We need the pan for a toy balance, two to a toy and so 40,000 a year. It holds play food up to 45 mm across and small weights, and tilts 12 degrees each way. It sits on a wooden beam 24 mm wide and 9 mm thick, whose long edges are rounded to a 1 mm radius and whose underside can be reached with tools. From the pan's centre, the beam has an 8.2 mm hole 19 mm away each way along its length, with a 1 mm countersink on top. At the centre itself is a 10 mm hole, closed from below by a knob whose 4.1 mm bore is open towards the pan and ends 9.5 mm below the beam's top. The pan must stay within 50 mm of its centre to clear the uprights. Children will chew it and pull its rim upwards with 90 N.

At 40,000 a year a mould pays, so the pan is injection moulded in PP with the colour in the resin; there is no paint to chew off. PP takes no glue, so two bosses enter the beam's holes, fix the pan's place and take 3.5 mm tapping screws from below, over washers.

Pulled at the rim, the pan levers over the beam's far edge: 90 × 48 / 11 / 2 = about 200 N on each screw. The floor is therefore 3 mm against 2 mm in the wall, and each boss has a 1 mm fillet at its root, which the countersink clears. The margin at that root is thin and needs a pull test.

The pan is 74 mm across and 26 mm high, with about 66 mm of flat floor. Wall and bosses have 1 degree of draft, and the rim is rounded.

The sprue feeds the middle of the underside. It is clipped to a stub 3.5 mm wide and 8.7 mm long, which disappears into the knob's bore.

CAD program (FreeCAD, mm):

```python
"""Pan."""

from math import radians, tan
import FreeCAD as App
import Part
from FreeCAD import Vector

LEAD_IN = 0.5
PAN_D, PAN_H, PAN_WALL, PAN_DRAFT, PAN_CORNER, PAN_RIM = 74, 26, 2, 1, 3.5, 0.8
PAN_FLOOR = 3
BOSS_X = 19
BOSS_D = 8
BOSS_L = 8.7
BOSS_ROOT = 1
BOSS_PILOT, BOSS_PILOT_DEPTH = 2.8, 9.5
STUB_D = 3.5  # the sprue is clipped level with the bosses, and its stub lies in the knob's hole

lean, rim = tan(radians(PAN_DRAFT)), PAN_D / 2


def circles_at(shape, z):
    return [e for e in shape.Edges
            if isinstance(e.Curve, Part.Circle) and abs(e.Curve.Center.z - z) < 1e-5]


pan = Part.makeCone(rim - PAN_H * lean, rim, PAN_H)
cavity = Part.makeCone(
    rim - PAN_WALL - (PAN_H - PAN_FLOOR) * lean, rim - PAN_WALL, PAN_H - PAN_FLOOR,
    Vector(0, 0, PAN_FLOOR),
)
pan = pan.cut(cavity)
pan = pan.makeFillet(PAN_CORNER - PAN_WALL, circles_at(pan, PAN_FLOOR))
pan = pan.makeFillet(PAN_CORNER, circles_at(pan, 0))
pan = pan.makeFillet(PAN_RIM, circles_at(pan, PAN_H))

bosses = [
    Part.makeCone(BOSS_D / 2 - BOSS_L * lean, BOSS_D / 2, BOSS_L, Vector(x, 0, -BOSS_L))
    for x in (-BOSS_X, BOSS_X)
]
pan = pan.multiFuse(bosses)
boss_roots = [e for e in circles_at(pan, 0) if e.Curve.Radius < BOSS_D]
pan = pan.makeFillet(BOSS_ROOT, boss_roots)

for x in (-BOSS_X, BOSS_X):
    mouth = Vector(x, 0, -BOSS_L)
    pan = pan.cut(Part.makeCylinder(BOSS_PILOT / 2, BOSS_PILOT_DEPTH, mouth))
    pan = pan.cut(Part.makeCone(BOSS_PILOT / 2 + LEAD_IN, BOSS_PILOT / 2, LEAD_IN, mouth))

stub = Part.makeCone(STUB_D / 2 - BOSS_L * lean, STUB_D / 2, BOSS_L, Vector(0, 0, -BOSS_L))

result = pan.fuse(stub)
Part.show(result)
```
